- Holds one fixed guide roller under a gantry carriage.
- Datum: underside of the roller, z up toward the carriage.
- Roller: bore 8 mm, 11 mm wide; its inner ring is 12.5 mm outside and must be clamped, while the outer ring turns freely.
- Carriage: seat at z 11, with an M5 thread through to its top face at z 23. A load is bolted flat on that face.
- Access for a tool is from below only.
- Radial load: 105 N at z 5.5, when the head's peak drive force of 209 N falls on two rollers.
- Vibration from constant reversing, in smoke and dust.
- Quantity: 1,800 a year.

This is a shouldered stud, turned and threaded from stainless 303 bar, with its hexagon milled afterwards.

The journal is 7.98 mm in diameter and 10.8 mm long. That is 0.2 mm shorter than the roller, so tightening clamps the inner ring between head and carriage instead of bottoming on the shoulder. The head is a 10 mm hexagon, 2 mm thick, which stays within the inner ring and takes a socket from below.

A 3.8 mm neck, 2 mm long, gives the thread a clean end. The M5 thread runs from 12.8 to 22 mm: 9.2 mm engaged, and 1 mm below the top face. It goes in with medium thread-locker, because constant reversing could work a dry thread loose.

The neck is the weakest section. If clamping gave no help, 105 N at 7.3 mm would be 767 N·mm on 5.4 mm³, or 142 MPa, which the steel carries.

The part in build123d (millimetres):

```python
"""Roller axle."""

from build123d import *

SLIP = 0.02
LEAD_IN = 0.4
EDGE = 0.6
RELIEF = 2
ROLLER_W = 11
ROLLER_BORE = 8
PIN_HEAD = 2
PIN_STUD = 22
JOURNAL, JOURNAL_R, STUD_NECK, PIN_HEX = ROLLER_W - 0.2, (ROLLER_BORE - SLIP) / 2, 3.8, 10
CUT = Mode.SUBTRACT


def outline(points, mode=Mode.ADD):
    """A polygon in the open sketch; a third number rounds that corner."""
    if sum(a[0] * b[1] - b[0] * a[1] for a, b in zip(points, points[1:] + points[:1])) < 0:
        points = points[::-1]
    face = Face(Wire.make_polygon([p[:2] for p in points]))
    for x, y, radius in (p for p in points if len(p) > 2):
        face = face.fillet_2d(radius, [face.vertices().sort_by_distance((x, y, 0))[0]])
    add(face, mode=mode)


def turned(points, mode=Mode.ADD):
    """Revolves (radius, z) points about Z."""
    with BuildSketch(Plane.XZ) as section:
        outline(points)
    revolve(section.sketch, Axis.Z, mode=mode)


def stud(shoulder, end):
    """The outline of an M5 stud with its relief."""
    return [(STUD_NECK / 2, shoulder), (STUD_NECK / 2, shoulder + RELIEF), (2.5, shoulder + RELIEF), (2.5, end - EDGE), (2.5 - EDGE, end), (0, end)]


def roller_pin(top):
    # A hexagon for a socket from below, and the journal of a roller
    turned([(0, -PIN_HEAD), (6, -PIN_HEAD), (6, 0), (JOURNAL_R, 0), (JOURNAL_R, JOURNAL - LEAD_IN), (JOURNAL_R - LEAD_IN, JOURNAL), *top])
    with BuildSketch() as flats:
        Circle(7)
        RegularPolygon(PIN_HEX / 2, 6, major_radius=False, mode=CUT)
    extrude(flats.sketch, -PIN_HEAD, mode=CUT)


with BuildPart() as part:
    roller_pin(stud(JOURNAL, PIN_STUD))

result = part.part
```
